We need 20 floors a year for a small tracked snow robot, each closing the body from the front panel's back (y 1.5) to the rear panel's inside (y 733.5), between side walls 575 mm apart whose inward flanges leave 516 mm at front and rear. Measured from the middle, the front panel's face and the ground, the underside lies at z 85, and the front must slope so that packed snow passes under. It carries a 12 kg battery held by two M6 posts at x ±174, y 147, an electronics box on M5 screws at x ±228, y 328 and 448, a contactor on M5 screws at x ±34, y 660, a fuse box on M3 screws at x -68 and -132, y 660, and two 16 mm drain pipes at x ±190, y 276; three cross angles, 555 mm long and standing at y 58, 236 and 590, will stiffen it, and meltwater and salt must not stand on it. The front panel is riveted to it at x ±38.9, ±116.6 and ±194.3, z 235, and the rear panel is held by M5 screws at x ±100, z 112.

One sheet makes nose, belly and rear sill, so no seam lies across the wet floor. It is 1.5 mm DC01, laser cut and folded; the cross angles give the stiffness, so a thicker sheet would only add mass.

The nose rises from y 55 at the belly to z 218 behind the front panel. Nose and belly are 575 wide to meet the walls. The upright lips at front and rear are only 512, which leaves 2 mm to each wall flange. The front lip has six 4.2 mm rivet holes for the front panel, and the rear lip two holes for M5 clinch nuts.

Clinch nuts also take the box, contactor and fuse box, so that nobody has to hold a nut under the belly. The battery posts get 6.6 mm clearance holes for screws from below. The pipes pass through 16.2 mm holes, and four 12 mm drains lie near the corners. The cross angles end 10 mm short of each wall, so water from the middle bay, which has no drain of its own, runs round their ends to these.

CAD program (build123d, mm):

```python
"""Floor pan. Nose, belly and rear sill in one"""

import math
from build123d import *

SIDES = (1, -1)  # left, right
COVER_T = 1.5
SIDE_T = 2.5
CLEAR = {3: 3.4, 4: 4.5, 5: 5.5, 6: 6.6, 8: 9, 10: 11, 12: 13.5}  # clearance holes, ISO 273 medium
CLINCH = {3: (4.2, 6.3, 1.5), 4: (5.4, 7.9, 2), 5: (6.4, 8.7, 2), 6: (8.7, 11, 4)}  # self-clinching nuts: hole, body, height
HALF_W = 290
INNER_W = HALF_W - SIDE_T
TAIL_Y = 735
CHIN_Z = 222  # lower edge of the front panel
BELLY_Z = 85
KEEL_Y = 55  # where the nose meets the belly
FLANGE_W = 32
LIP_W = HALF_W - FLANGE_W - 2  # half width of the lips that pass between the side flanges
SCREW_X = 272  # half the width that the front lip's rivets divide into seven
SILL_Z = 125
RIVET_HOLE = 4.2
RIVET_Z = 235
CHIN_RIVETS = [(SCREW_X * k / 7, RIVET_Z) for k in (-5, -3, -1, 1, 3, 5)]
SILL_SCREWS = [(s * 100, 112) for s in SIDES]
DRAINS = [(s * 265, y) for s in SIDES for y in (90, 700)]
GUTTER_Y = 250
GUTTER_W = 52
PIPES = [(s * 190, GUTTER_Y + GUTTER_W / 2) for s in SIDES]
PIPE_D = 16
BATTERY_Y = 147
BATTERY_POST_X = 174
BOX_W = 430
BOX_Y = 388
BOX_FOOT_HOLE = 13
BOX_FOOT_SCREWS = 120
BOX_FEET = [(s * (BOX_W / 2 + BOX_FOOT_HOLE), BOX_Y + k * BOX_FOOT_SCREWS / 2) for s in SIDES for k in SIDES]
CONTACTOR_Y = 660
CONTACTOR_HOLES = 68
FUSE_BOX_AT = (-100, CONTACTOR_Y)
FUSE_BOX_HOLES = (64, 0)


def toward(point, length, angle):
    return point[0] + length * math.cos(math.radians(angle)), point[1] + length * math.sin(math.radians(angle))


def heading(a, b):
    return math.degrees(math.atan2(b[1] - a[1], b[0] - a[0]))


def shifted(points, gaps):
    """The line through points, with each leg moved to its left by its gap."""
    legs = [(toward(a, gap, heading(a, b) + 90), toward(b, gap, heading(a, b) + 90)) for a, b, gap in zip(points, points[1:], gaps)]
    corners = []
    for (a, b), (c, d) in zip(legs, legs[1:]):
        u, v = (b[0] - a[0], b[1] - a[1]), (d[0] - c[0], d[1] - c[1])
        k = ((c[0] - a[0]) * v[1] - (c[1] - a[1]) * v[0]) / (u[0] * v[1] - u[1] * v[0])
        corners.append((a[0] + k * u[0], a[1] + k * u[1]))
    return [legs[0][0], *corners, legs[-1][1]]


def folded(points, t, plane=Plane.XY):
    """Section of a folded sheet that lies to the left of the line through points."""
    other = shifted(points, [t] * len(points))
    with BuildSketch(plane) as section:
        Polygon(*points, *other[::-1], align=None)
        for k in range(1, len(points) - 1):
            to_left = math.sin(math.radians(heading(points[k], points[k + 1]) - heading(points[k - 1], points[k]))) > 0
            for corner, radius in ((points[k], 2 * t if to_left else t), (other[k], t if to_left else 2 * t)):
                fillet(section.vertices().sort_by_distance((*corner, 0))[0], radius)
    return section.sketch


def pattern(at, spacing):
    """The two or four fixing holes of a unit."""
    return [(at[0] + a * spacing[0] / 2, at[1] + b * spacing[1] / 2) for a in SIDES for b in (SIDES if spacing[1] else (0,))]


chin, keel, heel = (COVER_T, CHIN_Z - 4), (KEEL_Y, BELLY_Z), (TAIL_Y - COVER_T, BELLY_Z)
with BuildPart() as pan:
    extrude(folded([toward(chin, 2, heading(chin, keel)), keel, (heel[0] - 2 * SIDE_T, BELLY_Z)], COVER_T, Plane.YZ), amount=INNER_W, both=True)
    extrude(folded([(COVER_T, RIVET_Z + 12), chin, keel, heel, (heel[0], SILL_Z)], COVER_T, Plane.YZ), amount=LIP_W, both=True)
    holes = [(spot, 12) for spot in DRAINS] + [((s * BATTERY_POST_X, BATTERY_Y), CLEAR[6]) for s in SIDES]
    holes += [(spot, CLINCH[5][0]) for spot in BOX_FEET] + [((s * CONTACTOR_HOLES / 2, CONTACTOR_Y), CLINCH[5][0]) for s in SIDES]
    holes += [(spot, CLINCH[3][0]) for spot in pattern(FUSE_BOX_AT, FUSE_BOX_HOLES)] + [(spot, PIPE_D + 0.2) for spot in PIPES]
    with BuildSketch(Plane.XY.offset(BELLY_Z)):
        for spot, d in holes:
            with Locations(spot):
                Circle(d / 2)
    extrude(amount=COVER_T, mode=Mode.SUBTRACT)
    with BuildSketch(Plane.XZ.offset(-COVER_T)):
        with Locations(*CHIN_RIVETS):
            Circle(RIVET_HOLE / 2)
    extrude(amount=-COVER_T, mode=Mode.SUBTRACT)
    with BuildSketch(Plane.XZ.offset(-heel[0])):
        with Locations(*SILL_SCREWS):
            Circle(CLINCH[5][0] / 2)
    extrude(amount=COVER_T, mode=Mode.SUBTRACT)

result = pan.part
```
